A small servo motor sits in a robot's forearm and drives the wrist by a belt. This part holds the motor and lets the belt be tightened. Datum: the motor's axis at mid travel, x along the belt.

- Forearm ledge: a recess 55 mm along x and 72 mm across, with four M4 threads at x ±16, y ±29 mm. Their screws have captive washers 9 mm across.
- Motor: 40 mm square, 30 mm pilot, four M4 screws on a 46 mm circle at 45°. They come from the motor's side through its 5 mm flange. The motor hangs through a window in the ledge.
- Belt adjustment: 4 mm along x, set with a spring balance at about 50 N.
- The pulley's flange runs 14.5 mm above the motor's face.
- The motor weighs 0.62 kg. Its own lead earths it, and this part carries the earth on to the forearm.
- Dry, covered room.
- 500 a year.

A flat plate does this job: laser cut from 8 mm 6061-T6, then slotted, drilled and tapped. It stays bare, so that it earths the forearm.

The plate is 50 × 71 mm with 7 mm corners. Over the 4 mm of adjustment it keeps 0.5 mm to the recess at each end. Four slots, 8.5 × 4.5 mm, run along the belt, and the 9 mm washers stay fully on the plate at either end of travel.

The thickness gives the motor's M4 × 12 screws 7 mm of thread after its 5 mm flange, and still leaves 6.5 mm under the pulley. The motor's pilot sits in a 30.3 mm hole. That is a loose fit, but the belt is adjusted afterwards, so exact centring has no use here. A 4.5 mm hole at x 20, y 0 takes the hook of the spring balance. It lies on the belt's line, and that end of the plate must point away from the wrist. There is more metal beside the slots, but a hole there lies 28.5 mm to the side of the belt's line: a pull of 50 N then twists the plate with 1.4 N m and presses its slots against the screws with 45 N at each end, where friction of 0.2 can put the belt's tension off by 18 N. On the line, the hole still leaves 2.6 mm of metal to the pilot's hole and 2.75 mm to the edge.

CAD program (CadQuery, mm):

```python
"""Motor plate 5."""

import cadquery as cq

MOTOR_PLATE, BELT_TAKE_UP = 8, 4
CLEARANCE = {4: 4.5}
MOTOR_5_SLOTS = (32, 58)

MOTOR_100 = (30, 46, 4)  # pilot, pcd, screw


def motor_plate(motor, size, slots):
    """Slots along the belt set its tension, with a spring balance hooked into the plain hole. The plate stays bare, to earth the link."""
    pilot, pcd, screw = motor
    slot = (CLEARANCE[4] + BELT_TAKE_UP, CLEARANCE[4])
    hook = (size[0] / 2 - 5, 0)  # on the belt's line, so that the pull doesn't twist the plate
    cuts = (
        cq.Workplane("XY")
        .rarray(*slots, 2, 2)
        .rect(*slot)
        .extrude(MOTOR_PLATE)
        .edges("|Z")
        .fillet(CLEARANCE[4] / 2 - 0.05)
    )
    return (
        cq.Workplane("XY")
        .box(*size, MOTOR_PLATE, centered=(True, True, False))
        .edges("|Z")
        .fillet(7)
        .cut(cuts)
        .faces(">Z")
        .workplane(origin=(0, 0, MOTOR_PLATE))
        .hole(pilot + 0.3)
        .pushPoints([hook])
        .hole(CLEARANCE[4])
        .polarArray(pcd / 2, 45, 360, 4)
        .hole(screw)
    )


MOTOR_PLATE_5 = (MOTOR_100, (MOTOR_5_SLOTS[0] + 18, MOTOR_5_SLOTS[1] + 13), MOTOR_5_SLOTS)

result = motor_plate(*MOTOR_PLATE_5)
```
